A cup of disinfectant is screwed down onto a polypropylene shelf 3 mm thick. Its silicone ring, 163 × 95 mm inside and 173 × 105 outside, must stay squeezed from 2 to 1.6 mm all round. Left alone, the shelf would bow between the screws. Design what backs it from below.

From the cup's middle, front −y, the 3.5 mm screws are at (±77, ±14), (±22, −43), (±60, −43), (±34, 43) and (±62, 43). For service a plate of 138 × 70 mm drops out through the centre, with a tab 52 × 56 mm centred at (0, 17). Under the shelf, a wall with its fillet begins at y −52.5, and gussets stand at x ±91. The place is damp, and disinfectant may drip there. Quantity: 2,000 a year.

Stiffness is the whole task. The longest gap between screws is 68 mm, at the rear. Steel is over a hundred times as stiff as polypropylene, so a flat 3 mm ring of it spreads the screws' pull along the gasket. Stainless 304 suits the damp, and a laser cuts the outline and all holes in one go.

The ring is 176 × 108 mm. I set it 2 mm back from the cup's middle: its front edge is then at −52 and just clears the wall's fillet, where a centred ring would reach −54 and foul it. At the sides it ends at 88, short of the gussets.

The window follows the service plate and its tab with 1 mm all round. Behind the tab that leaves a band 10 mm wide. Twelve 4 mm holes pass the screws.

The part in FreeCAD (millimetres):

```python
"""Chamber frame."""

import FreeCAD as App
import Part
from FreeCAD import Vector

CLEAR = {3: 3.4, 4: 4.5, 5: 5.5, 6: 6.6, 8: 8.4, 10: 10.5, 2.9: 3.3, 3.5: 4, 4.2: 4.8}
PLATE_T = 3
CHAMBER_R = 25
CHAMBER_END_SCREWS = [(x, y) for x in (77, -77) for y in (14, -14)]
CHAMBER_SIDE_SCREWS = [(s * x, y) for s in (1, -1) for x, y in ((22, -43), (60, -43), (34, 43), (62, 43))]
CHAMBER_SCREWS = CHAMBER_END_SCREWS + CHAMBER_SIDE_SCREWS
CHAMBER_FRAME_W, CHAMBER_FRAME_D, CHAMBER_FRAME_Y = 176, 108, 2  # backs the shelf under the gasket, all but its front 0.5 mm
DISC_PLATE_W, DISC_PLATE_D = 138, 70
CHIMNEY_Y = 17
FAN_S = 50


def upright_edges(shape):
    return [e for e in shape.Edges if abs(e.CenterOfMass.z - PLATE_T / 2) < 0.1]


def rounded_plate(w, d, r, y=0):
    """A plate with round corners, centred on (0, y)."""
    plate = Part.makeBox(w, d, PLATE_T, Vector(-w / 2, y - d / 2, 0))
    return plate.makeFillet(r, upright_edges(plate))


def round_disc_plate(gap):
    """The plate whose outline lies so far outside the disc plate and its tab for the fan."""
    plate = rounded_plate(DISC_PLATE_W + 2 * gap, DISC_PLATE_D + 2 * gap, 8 + gap)
    tab = rounded_plate(FAN_S + 2 + 2 * gap, FAN_S + 6 + 2 * gap, 4 + gap, CHIMNEY_Y)
    outline = plate.fuse(tab).removeSplitter()
    corners = [
        e for e in upright_edges(outline)
        if abs(e.CenterOfMass.x) < FAN_S and abs(e.CenterOfMass.y - DISC_PLATE_D / 2 - gap) < 0.1
    ]
    return outline.makeFillet(3 - gap, corners)


window = round_disc_plate(1)
frame = rounded_plate(CHAMBER_FRAME_W, CHAMBER_FRAME_D, CHAMBER_R, CHAMBER_FRAME_Y)
frame = frame.cut(window)
holes = [Part.makeCylinder(CLEAR[3.5] / 2, PLATE_T + 2, Vector(x, y, -1)) for x, y in CHAMBER_SCREWS]
frame = frame.cut(holes)

result = frame
Part.show(result)
```
